Electrics and valves of a bench machine, just over 3 kg in all, are wired on this part outside the cabinet and then lowered in as one unit. Positions are from its centre, x right, y to the rear.

- Cabinet: four M4 posts, 8 above the floor, at (±210, ±170). The opening above is 494 x 394. Earth studs stand at x = 238.
- Two motor drivers: M4 at x = -180 and -120, y = 29.5 and 140.5.
- Rail for controller and relays: M4 at (-60, -10), (160, -10).
- Valve bank: M4 at (126, -174), (174, -106).
- Power supply on its own tray: M4 at (-75, 110), (155, 110). Under the tray, four screw heads, 8 across and 3.1 high, stand out at x = -35 and 115, y = 85 and 135.
- Circuit board: M3 at x = -210, -125 and -40, y = -145 and -75, 8 mm clear of the surface.
- Everything unscrews from above once installed.
- Dry indoor air. 100 a year.

Once the plate is in, only 8 mm remains beneath it, so every fixing must hold its own thread. That settles the design: a flat sheet with pressed-in nuts and standoffs.

It is 2 mm galvanised DX51D steel, laser cut. The zinc replaces paint, and the sheet is thick enough to grip the fasteners. At 440 x 362 with 5 mm corners it passes the opening with 27 to spare at each side and 16 at front and rear, and stays 18 from the earth studs' centres.

Ten 5.4 holes take M4 nuts for drivers, rail, valves and supply tray. Six 4.2 holes take M3 standoffs that are 10 long; 2 of that lies in the sheet, which leaves the board's 8.

The supply's screw heads are higher than the sheet is thick, so four 10 mm holes let them through into the gap and the tray lies flat. Four 4.5 holes fit the cabinet's posts.

The valve bank's nut at (126, -174) sets the sheet's depth. An M4 clinch nut needs 6.9 from its centre to the edge, or the edge bulges and the nut loses grip. A sheet 360 deep would leave it only 6; 362 gives it 7.

The model, in CadQuery:

```python
"""Mounting plate. Its centre lies at x = 0, y = 225, its underside on z = 0."""

import cadquery as cq

CLEAR = {3: 3.4, 4: 4.5, 5: 5.5, 6: 6.6}  # ISO 273 medium
CLINCH = {4: (5.4, 7.9, 2), 5: (6.4, 8.7, 2), 6: (8.7, 11, 4)}  # hole, body, high
STANDOFF_D = {3: 4.2, 4: 7.1}
BOTH = (-1, 1)


def four(a, b):
    return [(i * a / 2, j * b / 2) for i, j in ((-1, -1), (1, -1), (1, 1), (-1, 1))]


def shifted(at, points):
    return [(at[0] + x, at[1] + y) for x, y in points]


PLATE_SHEET = 2
MOUNT, MOUNT_CORNER, MOUNT_Y = (440, 362), 5, 225  # the valve bank's front nut needs 6.9 to the edge and has 7
MOUNT_SCREWS = [(x, MOUNT_Y + y) for x, y in four(420, 340)]
SUPPLY_AT = (40, 335)
SUPPLY_HOLES, HEAD_ROOM = four(150, 50), 10
SUPPLY_TRAY_HOLES = [(s * 115, 0) for s in BOTH]
DRIVER_AT = {"X": (-180, 310), "Y": (-120, 310)}
DRIVER_HOLES = [(0, s * 55.5) for s in BOTH]
DIN_AT = (50, 215)
DIN_HOLES = [(s * 110, 0) for s in BOTH]
BANK_AT = (150, 85)
BANK_HOLES = [(-24, -34), (24, 34)]
BOARD_AT = (-125, 115)
BOARD_HOLES = [(x, s * 35) for s in BOTH for x in (-85, 0, 85)]
MOUNT_NUTS = ([p for at in DRIVER_AT.values() for p in shifted(at, DRIVER_HOLES)] + shifted(DIN_AT, DIN_HOLES) + shifted(BANK_AT, BANK_HOLES)
              + shifted(SUPPLY_AT, SUPPLY_TRAY_HOLES))


def holes(points, diameter):
    return cq.Workplane("XY").pushPoints(points).circle(diameter / 2).extrude(PLATE_SHEET)


plate = (
    cq.Workplane("XY")
    .center(0, MOUNT_Y)
    .rect(*MOUNT)
    .extrude(PLATE_SHEET)
    .edges("|Z")
    .fillet(MOUNT_CORNER)
    .cut(holes(MOUNT_SCREWS, CLEAR[4]))
    .cut(holes(shifted(SUPPLY_AT, SUPPLY_HOLES), HEAD_ROOM))
    .cut(holes(shifted(BOARD_AT, BOARD_HOLES), STANDOFF_D[3]))
    .cut(holes(MOUNT_NUTS, CLINCH[4][0]))
)

result = plate
```
